At a robot's elbow a levelling triangle swings on a stub outside the lower arm's ear. The same stub closes the ear and anchors the screw that draws the elbow's shaft tight. Distances run outward along the elbow axis from the ear's face.

- Ear: 100 mm bore, eight M10 threads on a 160 mm circle; a 0.5 mm shim pack lies on the face.
- The bore is 46 mm long. A spacer ring lies beyond it and ends at −48, 2 mm short of the bore. It must be pressed inward.
- Shaft: 65 mm, ending at +2, with an M16 thread in its end. Screw force 80 kN.
- Triangle: a pair of 32010 bearings, 50 mm bore, from +48 to +98; seal on a 58 mm diameter from +39 to +47; then a tab washer with a 6 mm tab and an 11 mm wide M50 × 1.5 locknut.
- The triangle's cap leaves room to +114.
- Radial load 10 kN at the bearings' middle, reversing.
- 200 a year.

Everything here is round and on one axis, so I turn it from 42CrMo4 in one piece: foot, flange, neck and journal.

The foot is 99.96 mm across, fills the ear's bore and reaches in to −48, where it presses on the spacer. The shaft slides into a 65 mm bore that stops at +4. The 2 mm left beyond the shaft's end matter: the M16 screw pulls on the spacer and bearings, and the shaft never bottoms. The screw passes through the journal, its head sunk 20 mm into the end.

The flange is 184 mm across with eight sunk M10 screws. Outside it come an 88 mm neck, a 58 mm seal surface and the 50 mm journal, which ends at +112. At the journal's root, 25 mm from the load, 10 kN gives 250,000 / 12,090 = 21 MPa of bending, and the screw adds about 46 MPa of compression. A 3 mm deep keyway holds the washer's tab.

The part in CadQuery (millimetres):

```python
"""Triangle trunnion."""

import cadquery as cq

PLAY = 0.04  # off the spigots
CLEAR = {3: 3.4, 4: 4.5, 5: 5.5, 6: 6.6, 8: 9, 10: 11, 12: 13.5, 14: 15.5, 16: 17.5, 20: 22}
SINK = {5: 10, 6: 11, 8: 15, 10: 18, 12: 20, 14: 23, 16: 26}

GAP = 4  # between two links at a pivot
LINK_EYE = 50

# matched 32010 pair, back to back, overhung
MAIN_BORE = 50
MAIN_WIDTH = 20
MAIN_SPACER_D, MAIN_SPACER_L = 58, 13
MAIN_APART = 10

# 32013 pair, back to back in the upper arm
ELBOW_BORE, ELBOW_OUTER, ELBOW_WIDTH = 65, 100, 23
ELBOW_SPACER_L = 13
ELBOW_EYE = 46
ELBOW_CAP_D, ELBOW_CAP_T = 184, 22
ELBOW_SCREW = 10
ELBOW_SCREW_CIRCLE = 160
ELBOW_APART = 104

LOCKNUT = {30: (45, 7), 50: (70, 11)}  # DIN 981 KM6 and KM10: diameter, width
TAB_WASHER = {30: (38, 49, 5), 50: (61, 74, 6)}  # DIN 5406 MB6 and MB10: ring, diameter over the tabs, width of a tab
TAB_WAY = 3
SHIM_T = 0.5  # room for the pack of foils between the ear's face and the flange

ELBOW_HALF = 86
POST_FACE = -117

EAR_FACE = ELBOW_HALF + GAP + ELBOW_EYE
CONE_BACK = ELBOW_APART / 2 + ELBOW_WIDTH
NECK_D = 88
TRUNNION_L = LINK_EYE + GAP - POST_FACE - EAR_FACE
FOOT_END = CONE_BACK + ELBOW_SPACER_L - EAR_FACE
TIE_SINK = 20

# The step of an overhung pin that carries two bearings, the tab washer and the locknut.
JOURNAL_START = TRUNNION_L + MAIN_SPACER_L
PAIR_END = JOURNAL_START + 2 * MAIN_WIDTH + MAIN_APART
TRUNNION_END = PAIR_END + LOCKNUT[MAIN_BORE][1] + 3

lead = 1  # every outer corner has a lead-in
foot_r = (ELBOW_OUTER - PLAY) / 2
flange_r = ELBOW_CAP_D / 2
neck_r = NECK_D / 2
spacer_r = MAIN_SPACER_D / 2
journal_r = (MAIN_BORE - 0.02) / 2
bore_r = ELBOW_BORE / 2

# A profile of (radius, z) revolved about Z.
profile = [
    (foot_r - lead, FOOT_END),
    (foot_r, FOOT_END + lead),
    (foot_r, SHIM_T),
    (flange_r - lead, SHIM_T),
    (flange_r, SHIM_T + lead),
    (flange_r, ELBOW_CAP_T - lead),
    (flange_r - lead, ELBOW_CAP_T),
    (neck_r, ELBOW_CAP_T),
    (neck_r, TRUNNION_L - lead),
    (neck_r - lead, TRUNNION_L),
    (spacer_r, TRUNNION_L),
    (spacer_r, JOURNAL_START - lead),
    (spacer_r - lead, JOURNAL_START),
    (journal_r, JOURNAL_START),
    (journal_r, TRUNNION_END - lead),
    (journal_r - lead, TRUNNION_END),
    (0, TRUNNION_END),
    (0, 4),
    (bore_r, 4),
    (bore_r, FOOT_END + lead),
    (bore_r + lead, FOOT_END),
]
piece = cq.Workplane("XZ").polyline(profile).close().revolve(360, (0, 0), (0, 1))

# Flange screws
piece = (
    piece.copyWorkplane(cq.Workplane("XY", origin=(0, 0, ELBOW_CAP_T)))
    .polarArray(ELBOW_SCREW_CIRCLE / 2, 22.5, 360, 8)
    .cboreHole(CLEAR[ELBOW_SCREW], SINK[ELBOW_SCREW], ELBOW_SCREW, ELBOW_CAP_T + 1)
)

# Tie screw
piece = (
    piece.copyWorkplane(cq.Workplane("XY", origin=(0, 0, TRUNNION_END)))
    .pushPoints([(0, 0)])
    .cboreHole(CLEAR[16], SINK[16], TIE_SINK, TRUNNION_END - 3)
)

# For the washer's inner tab; it is open at the pin's end.
wide = TAB_WASHER[MAIN_BORE][2] + 0.5
start, end = PAIR_END - 4, TRUNNION_END + 4
keyway = (
    cq.Workplane("YZ", origin=(MAIN_BORE / 2, 0, (start + end) / 2))
    .slot2D(end - start, wide, 90)
    .extrude(-TAB_WAY)
)

result = piece.cut(keyway)
```
